The 4 mm back wall of a moulded polyethylene tank is too thin to hold a screwed lid, so its service opening needs a firm, flat frame. The opening is 184 by 134 mm with 12 mm corners; from its centre, the lid's ten M5 studs stand at (0, ±82), (±70, ±82) and (±107, ±36), and a foam seal 7 mm wide and 6 mm thick lies next to the opening and must be squeezed to 4 mm. The tank's back is flat for 230 mm across and down to 89.5 mm below the centre, where the groove for a steel band begins; the liquid is hydrogen peroxide or hypochlorous acid, the lid comes off at every service, and 300 are needed a year.

It has to become one with the tank, so it is HDPE too and is welded on all round, both outside and along the opening's edge, where the bead fills a V cut along the seam and is trimmed flush. Glue holds poorly on polyethylene.

The frame is 22 mm wide: 8 mm of rebate for the seal and 14 mm of land, with the studs in the land's middle. That puts the studs outside the seal. Their holes run through to the tank's wall, so it also takes the weld along the opening to keep fog from creeping behind the frame and out by their threads. Over all it measures 228 by 178 mm, which stays on the tank's flat and clear of the band.

The rebate is 4 mm deep. The lid lands on the frame, and the seal is squeezed by 2 mm however hard the nuts are tightened.

At 15 mm thick, the frame gives the studs 12 mm of thread in a soft plastic. Studs stay in place at service, so the plastic's threads don't wear. It is routed from plate, and tapped in a jig.

The model, in CadQuery:

```python
"""Tank rim."""

import cadquery as cq

OPENING = (184, 134, 12)
TANK_RIM, TANK_RIM_T, REBATE = 22, 15, 8
GASKET_GAP = 4
SIDES = (1, -1)


def grid(dx, dy):
    return [(i * dx, j * dy) for i in SIDES for j in SIDES]


def rounded(width, depth, r):
    return cq.Sketch().rect(width, depth).vertices().fillet(r)


LID_STUDS = [(x, s * (OPENING[1] + TANK_RIM + REBATE) / 2) for x in (-70, 0, 70) for s in SIDES] + grid((OPENING[0] + TANK_RIM + REBATE) / 2, 36)


def round_opening(by=0):
    """The tank's opening, grown by so much."""
    return rounded(OPENING[0] + 2 * by, OPENING[1] + 2 * by, OPENING[2] + by)


result = (
    cq.Workplane("XY")
    .placeSketch(round_opening(TANK_RIM))
    .extrude(-TANK_RIM_T)
    .cut(cq.Workplane("XY").placeSketch(round_opening()).extrude(-TANK_RIM_T))
    .cut(cq.Workplane("XY").placeSketch(round_opening(REBATE)).extrude(-GASKET_GAP))
    .pushPoints(LID_STUDS)
    .hole(5, TANK_RIM_T)
)
```
